A robot's front bumper slides back when it touches someone. This part sits inside the bumper's front wall and passes its motion to a return spring and a switch.

Datum: the point where the spring's axis meets the plane of its end. Forward is toward the wall.

- Spring: 8 mm outside, 0.8 mm wire, pushing forward with 5 to 13 N. It must stay centred.
- Switch plunger: 4 mm across, 22 mm above the datum, its tip in the same plane as the spring's end.
- Bumper wall (ABS): inner face 7.0 mm ahead at datum height, leaning 3° outward toward the top. From 1 mm outboard of the datum it curves rearward, toward the part, at 40 mm radius.
- A 3 mm ABS ledge rests on the part and is glued to it, its underside 36 mm above the datum.
- Room: 10 mm to either side, 20 mm below.
- Indoors; 120 a year.

One flat rear face can serve both spring and switch, since both end in the same plane. The front must follow the leaning wall, so the part is a wedge: 6.4 mm thick at its foot and 8.6 at its top, which leaves a thin glue film. It runs from 7 mm below the datum to 36 above, where the ledge lands.

I keep it 10 mm wide. Five millimetres outboard the wall has come 4² / 80 = 0.2 mm nearer, which uses up the 0.2 mm glue film: that edge just touches the wall, and the glue holds on the rest of the face. A wider wedge would foul the wall.

A peg 5.8 mm across and 3 long enters the spring, whose inside is 6.4. The 13 N press the wedge against the wall, so the glue only keeps it in place.

It is printed in PETG, lying on its side. The sloping outline is then drawn in every layer, and the short peg is the only overhang.

The part in CadQuery (millimetres):

```python
"""Bumper pad."""

from math import radians, tan
import cadquery as cq

BASE_FRONT = -135
DRAFT = 3
SKIRT_TOP = 83
SKIRT_WALL = 3.0
SKIRT_LEAD = 18
SKIRT_FRONT = BASE_FRONT - SKIRT_LEAD
BUMP_PAD_Y = -141
BUMP_SPRING_Z = 44
BUMP_SPRING = {"wire": 0.8, "outer": 8, "active_coils": 14, "free_length": 38, "fitted_length": 32}
LID_T = 3


def lean(height):
    return height * tan(radians(DRAFT))


def make_bumper_pad():
    """A wedge bonded to the skirt's sloping front; it seats the spring, presses the switch and carries the ledge."""
    low, high = BUMP_SPRING_Z - 7, SKIRT_TOP - LID_T
    wall = [(SKIRT_FRONT + lean(SKIRT_TOP - z) + SKIRT_WALL + 0.2 - BUMP_PAD_Y, z - BUMP_SPRING_Z) for z in (high, low)]
    wedge = (
        cq.Workplane("YZ")
        .polyline([(0, low - BUMP_SPRING_Z), (0, high - BUMP_SPRING_Z), *wall])
        .close()
        .extrude(5, both=True)
    )
    peg = (
        cq.Workplane("XZ")
        .circle((BUMP_SPRING["outer"] - 2 * BUMP_SPRING["wire"] - 0.6) / 2)
        .extrude(-3)
    )
    return wedge.union(peg)


result = make_bumper_pad()
```
